A ball bearing and the brake hub behind it are stacked against a shoulder on a motor shaft. Something must hold the bearing's inner ring from the front, against 600 N of gear thrust that reverses.

From the bearing's front face, going forward:
- the shaft is ground to 20.005 mm for 5 mm, then slopes down to 17 mm
- a shaft seal's back stands 6.5 mm away
- the casting around has a 33 mm bore

The inner ring is 30.3 mm across; its rubber seal starts just outside that and must not be touched. The shaft bends here under up to 85 N m, turning at 4,000 rpm, so it gets no thread, groove or cross hole. The part comes on over the 17 mm end. 1,500 a year.

With no thread or groove allowed, friction has to do the holding: a plain ring, pressed on until it meets the bearing.

It is 5 mm long, the whole ground length, and 29 mm outside. That stays within the inner ring's 30.3 mm and leaves 2 mm to the casting. The bore is 0.04 mm smaller than the shaft. This gives about 108 MPa of pressure over 283 mm², and at a friction of 0.12 a grip of 3.7 kN, six times the thrust.

The hoop stress at the bore is about 300 MPa, too much for plain mild steel, so the ring is 42CrMo4. It is turned from bar in one chucking, with the bearing face cut in the same set-up as the bore, so that it presses squarely on the inner ring. On that side a chamfer 0.5 mm long leads the bore onto the shaft.

CAD program (build123d, mm):

```python
"""Bearing retainer. z = 0 is its front end; z runs back toward the bearing, which it meets at z = 5."""

from build123d import *

LEAD_IN = 0.5
FRONT_BEARING = (20, 52, 15, 30.3)
BEARING_PRESS = 0.005
RETAINER_D, RETAINER_L, RETAINER_PRESS = 29, 5, 0.04  # pressed home, it holds inner ring and brake hub against the shaft's shoulder


def half_section(points):
    """The face to revolve about z, through (diameter, z) or (diameter, z, corner radius)."""
    with BuildSketch() as section:
        with BuildLine():
            Polyline(*[(p[0] / 2, p[1]) for p in points], close=True)
        make_face()
        for d, z, radius in (p for p in points if len(p) == 3):
            fillet(section.vertices().sort_by_distance((d / 2, z, 0))[0], radius)
    return Plane.XZ * section.sketch.face()


def step_down(d, z, edge=LEAD_IN):
    return [(d, z - edge), (d - 2 * edge, z)]


FRONT_JOURNAL_D = FRONT_BEARING[0] + BEARING_PRESS
RETAINER_BORE = FRONT_JOURNAL_D - RETAINER_PRESS
RETAINER_OUTSIDE = [(RETAINER_D, 0), *step_down(RETAINER_D, RETAINER_L, 0.3)]
RETAINER_INSIDE = [(RETAINER_BORE + 0.6, RETAINER_L), (RETAINER_BORE, RETAINER_L - 0.5), (RETAINER_BORE, 0)]

with BuildPart() as retainer:
    revolve(half_section(RETAINER_OUTSIDE + RETAINER_INSIDE), Axis.Z)

result = retainer.part
```
